Between an aircraft's fuel tank and its rear legs stands a cross frame, with its forward face at x 1,048.5.

- Body outside there: half width 138, keel z 208, crown z 421; superellipse about z 280, exponent 4.0 below and 3.7 above. The shells' 2° of draft draws the sides in from that curve, by up to 1.2 mm above the seam and 0.6 mm below it. Wall 1.2 mm.
- Side rails, 9 wide and 6 high, at z 280.
- Two wing beams, 6 mm thick, cross it at y ±85 to ±91, from z 381 up. Each pulls up with 250 N.
- A hatch's ledge needs 4.1 mm under the outside, out to y ±72.
- Leg brackets behind it: M4 screws at (±89.8, 245.6) and (±63.3, 278.3); 23 N m from each leg.
- The tank's end bears on a pad at y ±45, z 330 to 360.
- Leads and hoses pass above the tank.
- Water must drain forward along the keel.
- Under the frame, out to y ±89, the belly is a door that comes off. The door's ledge is bonded in the hull against the frame's aft face, out to y ±93, with its top on the keel at z 213.4 there and at 214.9 at its aft end, x 1,078. Behind it the hull has a 3 mm drain, at x 1,082.
- Quantity: 80 a year.

Wing and legs load this frame in or near its own plane, so a flat plate does the job. I cut it by laser from 4 mm plywood, which bonds well to shell, beams and brackets. Over the belly door, out to y ±89, its foot stays free of glue.

The beams drop into notches 6.2 mm wide, open at the top. Each notch is about 30 mm deep, so its two glued sides give 2 x 30 x 4 = 240 mm², and 250 N makes about 1 MPa.

The openings follow what must stay solid. A 96 x 76 mm window below and a 140 x 38 mm one above leave a 54 mm bar between them, and the tank's pad bears on that bar. The upper window passes the leads and hoses and ends 15 mm short of the beam notches. Two side windows of 34 x 58 mm save weight. The leg screws keep 13 mm of wood beside the lower window.

A notch 20 mm wide at the keel lets water through: its top, at z 215, leaves 1.6 mm open over the door's ledge. The ledge dams the keel about 4 mm deep, so only what runs over it drains forward; the notch can't clear the rest, which leaves by the hull's drain behind the ledge. The top edge is lowered under the hatch's ledge.

CAD program (OpenSCAD, mm):

```openscad
// Rear tank frame.

$fn = 96;

SIDES = [-1, 1];
UPPER = 1;
LOWER = -1;
FAR = 2000;  // a cut that goes right through
GLUE = 0.2;  // glue line under a skin
PLAY = 0.2;  // added to a plywood slot or a printed seat
DRAFT = 2;  // of formed shells at their seam
THIN_PLY = 3;
PLY = 4;
THICK_PLY = 6;
CLEAR_4 = 4.5;  // clearance hole
POD_SEAM_Z = 280;
POD_END_X = 1282;
// x, half width, bottom, top, exponent below the seam, exponent above it
POD = [
    [0, 9, 271, 289, 2.0, 2.0],
    [5, 24, 256, 304, 2.0, 2.0],
    [18, 41, 239, 326, 2.1, 2.0],
    [44, 60, 225, 351, 2.3, 2.1],
    [150, 100, 205, 403, 2.8, 2.2],
    [300, 129, 195, 434, 3.3, 2.3],
    [450, 142, 195, 438, 3.7, 2.5],
    [640, 146, 198, 440, 4.0, 3.2],
    [850, 146, 203, 442, 4.0, 3.8],
    [1050, 138, 208, 421, 4.0, 3.7],
    [1180, 106, 221, 400, 3.6, 3.2],
    [POD_END_X, 61, 246, 384, 3.2, 3.0],
];
POD_WALL = 1.2;
UNDER_SKIN = POD_WALL + GLUE;
UNDER_RIM = 4.1;  // clears a hatch's rim and its seal
HATCH_HALF = 62;  // the top hatch, at its widest
RIM_LAP = 9;
LEG_X = 1080;
LEG_W = 55;
REAR_TANK_FRAME_X = LEG_X - LEG_W / 2 - PLY;
RAIL_W = 9;
TAB_W = 40;
TANK_BOTTOM = 215;
TANK_TRAY_Z = 378;
BEAM_Y = 85;
LEG_SPLAY = 39;
FOOT_Y = 290;
LEG_T = 5;
BRACKET_SCREWS = [312, 354];
CURVE_STEPS = 12;  // facets between two points of a curve


// From a to b as t runs from 0 to 1, leaving with slope p and arriving with slope q.
function blend(t, a, b, p, q) =
    (1 + 2 * t) * pow(1 - t, 2) * a + t * pow(1 - t, 2) * p
    + t * t * (3 - 2 * t) * b + t * t * (t - 1) * q;

function row_slope(rows, j) = (rows[j + 1] - rows[j]) / (rows[j + 1][0] - rows[j][0]);

// The row at x, on smooth curves that pass through the rows and never overshoot them.
function through(rows, x) =
    let (
        k = len([for (row = rows) if (row[0] <= x) row]) - 1,
        step = rows[k + 1][0] - rows[k][0],
        t = (x - rows[k][0]) / step,
        here = row_slope(rows, k),
        near = [row_slope(rows, max(k - 1, 0)), row_slope(rows, min(k + 1, len(rows) - 2))]
    )
    [for (i = [0 : len(rows[0]) - 1])
        let (pq = [for (other = near)
            here[i] * other[i] > 0 ? 2 * here[i] * other[i] / (here[i] + other[i]) : 0])
        blend(t, rows[k][i], rows[k + 1][i], step * pq[0], step * pq[1])];

// A point of the pod's outer section, as [y, z].
function section_point(x, turn, side) =
    let (
        row = through(POD, x),
        high = (side > 0 ? row[3] : row[2]) - POD_SEAM_Z,
        n = side > 0 ? row[5] : row[4],
        c = cos(turn),
        s = sin(turn),
        r = pow(pow(abs(c), n) + pow(abs(s), n), -1 / n),
        lean = tan(DRAFT) * abs(high) * r * s * (1 - r * s)
    )
    [(row[1] - lean) * r * c, POD_SEAM_Z + high * r * s];

// A point of a frame's square edge, inset from the skin: turn runs from 0 at the right seam
// to 180 at the left, over the upper or the lower side.
function skin_point(x, turn, side, inset) =
    let (
        p = section_point(x, turn, side),
        p0 = section_point(x, turn - 0.1, side),
        p1 = section_point(x, turn + 0.1, side),
        p2 = section_point(x + 0.1, turn, side),
        normal = side * [p1[1] - p0[1], p0[0] - p1[0]] / norm(p1 - p0),
        taper = abs((p2 - p) * normal) / 0.1,
        depth = inset * norm([1, taper]) + taper * PLY / 2,
        q = p - normal * depth
    )
    [q[0], turn == 0 || turn == 180 ? POD_SEAM_Z : q[1]];

// Slope at a of the cubic through four evenly spaced points.
function end_slope(a, b, c, d) = (-11 * a + 18 * b - 9 * c + 2 * d) / 6;

// Slopes of the cubic spline through the points, from point i on; c and d carry the elimination.
function slopes(p, i = 0, c = 0, d = [0, 0]) =
    i == 0 ?
        let (first = end_slope(p[0], p[1], p[2], p[3]))
        concat([first], slopes(p, 1, 0, first))
    : i == len(p) - 1 ?
        [-end_slope(p[i], p[i - 1], p[i - 2], p[i - 3])]
    :
        let (
            ci = 1 / (4 - c),
            di = ci * (3 * (p[i + 1] - p[i - 1]) - d),
            rest = slopes(p, i + 1, ci, di)
        )
        concat([di - ci * rest[0]], rest);

function spline(p) =
    let (m = slopes(p))
    concat(
        [for (i = [0 : len(p) - 2], j = [0 : CURVE_STEPS - 1])
            blend(j / CURVE_STEPS, p[i], p[i + 1], m[i], m[i + 1])],
        [p[len(p) - 1]]
    );

// The curve over one half at x, from the seam on the right to the seam on the left.
function half_girth(x, side, inset) =
    spline([for (turn = [0 : 10 : 180]) skin_point(x, turn, side, inset)]);

// The outline of a frame whose forward face is at x, laid flat: y to the right and z up.
module frame_outline(x, inset) {
    upper = half_girth(x + PLY / 2, UPPER, inset);
    lower = half_girth(x + PLY / 2, LOWER, inset);
    polygon(concat(upper, [for (i = [len(lower) - 2 : -1 : 1]) lower[i]]));
}

// A slot of the given width, from bottom up through the edge.
module slot_up(width, bottom) {
    translate([-width / 2, bottom])
        square([width, FAR]);
}

// A pod frame's outline, with its notches for the seam rails, and kept clear of the top hatch's rim.
module frame_blank(x) {
    rail_y = skin_point(x + PLY / 2, 0, UPPER, UNDER_SKIN + RAIL_W + PLAY)[0];
    difference() {
        frame_outline(x, UNDER_SKIN);
        difference() {
            slot_up(2 * (HATCH_HALF + RIM_LAP + 1), POD_SEAM_Z + 60);
            frame_outline(x, UNDER_RIM);
        }
        for (side = SIDES)
            translate([side * (rail_y + RAIL_W), POD_SEAM_Z])
                square([2 * RAIL_W, THICK_PLY + PLAY], center = true);
    }
}

module window(half, bottom, top, radius = 10, y = 0) {
    translate([y, (bottom + top) / 2])
        offset(r = radius)
            square([2 * (half - radius), top - bottom - 2 * radius], center = true);
}

// Holes for the screws that hold a pair of leg brackets between two frames.
module leg_screws() {
    foot_z = 2 * LEG_T * sin(LEG_SPLAY);
    for (side = SIDES, along = BRACKET_SCREWS)
        translate([
            side * (FOOT_Y - along * sin(LEG_SPLAY) - LEG_T * cos(LEG_SPLAY)),
            foot_z + along * cos(LEG_SPLAY) - LEG_T * sin(LEG_SPLAY)
        ])
            circle(d = CLEAR_4);
}

module beam_notches() {
    for (side = SIDES)
        translate([side * (BEAM_Y + THICK_PLY / 2), 0])
            slot_up(THICK_PLY + PLAY, TANK_TRAY_Z + THIN_PLY);
}

// lets the leg's bay drain forward
module keel_notch() {
    translate([-TAB_W / 4, 0])
        square([TAB_W / 2, TANK_BOTTOM]);
}

linear_extrude(height = PLY)
    difference() {
        frame_blank(REAR_TANK_FRAME_X);
        keel_notch();
        beam_notches();
        window(48, 238, 314, 18);
        window(70, 368, 406, 14);
        for (side = SIDES)
            window(17, 298, 356, y = side * 96);
        leg_screws();
    }
```
